- Two of these hold up the front corners of an instrument's plastic hood; 600 a year.
- Foot: on a flat metal floor, 8 mm thick in all, with a 4.5 mm hole reached from below.
- Top: 181 mm above that floor, under a flat round boss at least 15 mm across. The boss has a 4.5 mm hole and a 3 mm floor. On one post a 3 mm steel plate lies on top of that.
- The hood is removed for service, so the upper joint is opened repeatedly.
- Load: somebody leaning on the hood, 200 N down on one post. A lid magnet pulls up with 40 N.
- Dry room air.

A round bar with a thread in each end is enough: the hood is screwed down from above and the post from below. I saw 12 mm bar of 6061 to 181 mm. It stays inside the 15 mm boss and leaves 4 mm of metal round an M4 thread.

As a column with a free top it buckles at π² x 69,000 x 1,018 / (4 x 181²) = 5.3 kN, far above 200 N. The diameter follows from the thread and a steady seat.

Both threads are 11 mm deep, nearly three diameters, because aluminium threads wear when they are opened often. The core holes go 2 mm deeper for the tap's lead. Both ends are alike, so the post can't be fitted upside down.

The model, in CadQuery:

```python
"""Front post. Round bar, tapped M4 at both ends."""

import cadquery as cq

POSTS = [(32, -130, 287), (40, 174, 287), (470, 170, 324), (474, -166, 430)]  # x, y, top
SHEET = 2
TUB_Z = 98
BASE_T = 6
BASE_Z = TUB_Z + SHEET + BASE_T

PITCH = {2: 0.4, 2.5: 0.45, 3: 0.5, 4: 0.7, 5: 0.5, 6: 1, 8: 1.25}  # M5 is a fine thread here


def threaded(body, face, d, depth):
    """A blind tapped hole in the middle of a face, drilled three pitches deeper."""
    return (
        body.faces(face).workplane().hole(d, depth)
        .faces(face).workplane().hole(d - PITCH[d], depth + 3 * PITCH[d])
    )


POST_D = 12
POST_LENGTHS = [top - BASE_Z for _, _, top in POSTS]
length = POST_LENGTHS[0]

post = cq.Workplane("XY").circle(POST_D / 2).extrude(length)
for end in (">Z", "<Z"):
    post = threaded(post, end, 4, 11)

result = post
```
